- Four of these hold a formed ABS cover, 3 mm thick, to the frame of a medical device without a screw showing in front.
- Datum: the screw's axis, at the inside of the cover's front wall.
- A hexagon standoff, 8 mm across flats, comes from the frame. Its shoulder ends 15.5 mm behind the wall, and its M5 stud reaches 10 mm further toward it.
- The cover's nearest side wall is 8.5 mm from the axis, with a 1.5 mm radius in the corner.
- A hand may pull the cover with 100 N, all on one block.
- The cover comes off for service with the standoffs still in it, so the thread must last.
- Quantity: 240 a year.

The block has to join the cover for good and offer a lasting M5 thread. Made of ABS like the cover, it can be solvent glued, and an M5 insert gives the thread. At 240 a year a mould doesn't pay, so it is turned from rod.

Its length is the given 15.5 mm. The diameter is 14 mm, which stays 1.5 mm clear of the side wall. The glued end, less its 0.5 mm chamfer, has 133 mm², so 100 N pulls with only 0.75 MPa.

The insert's hole is 6.4 mm wide and 10 mm deep. The usual M5 heat-set insert wants that width: a hole of 6 mm would be 0.4 mm too tight, and the insert would push more molten plastic ahead of it, where the stud's end has to go. The hole leaves 3.8 mm of wall round the hot insert, takes the whole stud, and keeps 3.6 mm of solid plastic beyond the drill's point, so nothing marks the cover's face.

The part in OpenSCAD (millimetres):

```openscad
// Cover block. Glued into the head cover; it takes an M5 insert.
// Its origin lies on the axis at the open end, where the standoff's shoulder sits; z runs toward the cover's front wall, which it meets at 15.5

$fn = 96;

POINT = tan(31);  // length of a twist drill's point, in radii
BLOCK_H = 30;
CARRIAGE_T = 4;
WEB_BACK = -BLOCK_H;
WEB_FRONT = WEB_BACK - CARRIAGE_T;
SHELL_D = 120;
SHELL_T = 2;
SHELL_STANDOFF = WEB_FRONT + SHELL_D / 2 - SHELL_T;
// it hangs on its standoffs, just clear of the shell
COVER_WALL = 3;
COVER_DEPTH = 127;
COVER_GAP = 0.5;
COVER_STANDOFF = 135;
BOSS_Z = COVER_STANDOFF - SHELL_STANDOFF - SHELL_T - COVER_GAP;
BOSS_D = 14;
INSERT_HOLE = [6.4, 10];  // diameter, depth

// A blind hole up from the origin, with the drill's point beyond its depth.
module drill(d, depth) {
    r = d / 2;
    rotate_extrude()
        polygon([[0, -1], [r, -1], [r, depth], [0, depth + r * POINT]]);
}

function spacer_profile(d, length) = [
    [0, 0], [d / 2 - 0.5, 0], [d / 2, 0.5],
    [d / 2, length - 0.5], [d / 2 - 0.5, length], [0, length]
];

COVER_BLOCK_PROFILE = spacer_profile(BOSS_D, COVER_DEPTH - COVER_WALL - BOSS_Z);

difference() {
    rotate_extrude()
        polygon(COVER_BLOCK_PROFILE);
    drill(INSERT_HOLE[0], INSERT_HOLE[1]);
}
```
